Design the beam that carries one rotor of a folding quadcopter of about 3 kg. We need 1,200 a year.

Measure from the fold pivot, along the arm. The root lies between two plates 16 mm apart, with a 0.5 mm bearing pad above and below. A 5 mm upright sleeve passes at 0 and an M3 clamp bolt at 32. The motor's axis is at 208, with M3 screws 12.5 mm either side of it and a 9 mm relief for its shaft end. A leg bracket hangs from the same screws. Metal plugs fill the inside from -10 to 42 and from 190 to the outer end, where a cap seats at 229.

Three motor leads enter one side through a rubber bush for a 20 x 9 mm slot, centred at 15, and leave on that side under the motor. They pass each plug in a channel in its side, 8 mm high and 3.4 mm deep.

Thrust is 18.3 N. In a bad landing the leg, at 202, pushes up with 30 N while its foot, 273 mm below the arm's centre line, drags with 21 N. Mass matters more than stiffness.

The plates and pads leave 15 mm of height, so I take a 15 mm square tube. Its flat faces seat the motor, the bracket and the pads. Phenolic laminate with a 1 mm wall weighs about 18 g, half as much as aluminium.

The landing gives 30 x 0.170 + 21 x 0.273 = 10.8 N m at the bolt hole. With the holes taken off, the section modulus is 197 mm³, so the wall sees 55 MPa even if the plug carries nothing. The laminate bears about twice that.

The tube is sawn to 239 mm, from -10 to 229. The pivot hole is 5.2 mm, so the sleeve bears in the metal plug and never on the thin wall. Screw holes are 3.2 mm. All upright holes are made in one set-up, which keeps them in line with one another. The motor stands parallel to the pivot if the plug's bore is square to the tube's flat top.

Only one side wall is slotted: 20 x 9 mm at the root for the bush, and 20 x 8 mm under the motor. Both slots lie over the plugs, which back up the cut wall.

The model, in CadQuery:

```python
"""Arm tube."""

import cadquery as cq

CLEAR = {2: 2.2, 2.5: 2.7, 3: 3.2}          # close clearance holes
ROTOR_R, PIVOT_R = 320, 112
REACH = ROTOR_R - PIVOT_R
LOCK_R = 32
TUBE, TUBE_WALL = 15, 1
SLEEVE_CLEAR = 5.2
TUBE_FROM = -10
TUBE_TO = REACH + 21
WAY_H = 8
WIRE_SLOT = 20
WIRE_SLOTS = (15, REACH - 1)
WIRE_SLOTS_H = (9, WAY_H)                   # a rubber bush lines the slot at the root
MOTOR_HOLES = 25
MOTOR_RELIEF = 9

bore = (
    cq.Workplane("YZ", origin=(TUBE_FROM, 0, 0))
    .rect(TUBE - 2 * TUBE_WALL, TUBE - 2 * TUBE_WALL)
    .extrude(TUBE_TO - TUBE_FROM)
)

tube = (
    cq.Workplane("YZ", origin=(TUBE_FROM, 0, 0))
    .rect(TUBE, TUBE)
    .extrude(TUBE_TO - TUBE_FROM)
    .edges("|X")
    .fillet(TUBE_WALL)
    .cut(bore)
    .copyWorkplane(cq.Workplane("XY", origin=(0, 0, TUBE / 2)))
    .pushPoints([(0, 0)])
    .hole(SLEEVE_CLEAR)
    .pushPoints([(LOCK_R, 0), (REACH - MOTOR_HOLES / 2, 0), (REACH + MOTOR_HOLES / 2, 0)])
    .hole(CLEAR[3])
    .pushPoints([(REACH, 0)])
    .hole(MOTOR_RELIEF)
)

for x, height in zip(WIRE_SLOTS, WIRE_SLOTS_H):
    slot = (
        cq.Workplane("XZ")
        .pushPoints([(x, 0)])
        .slot2D(WIRE_SLOT, height)
        .extrude(-TUBE)
    )
    tube = tube.cut(slot)

result = tube
```
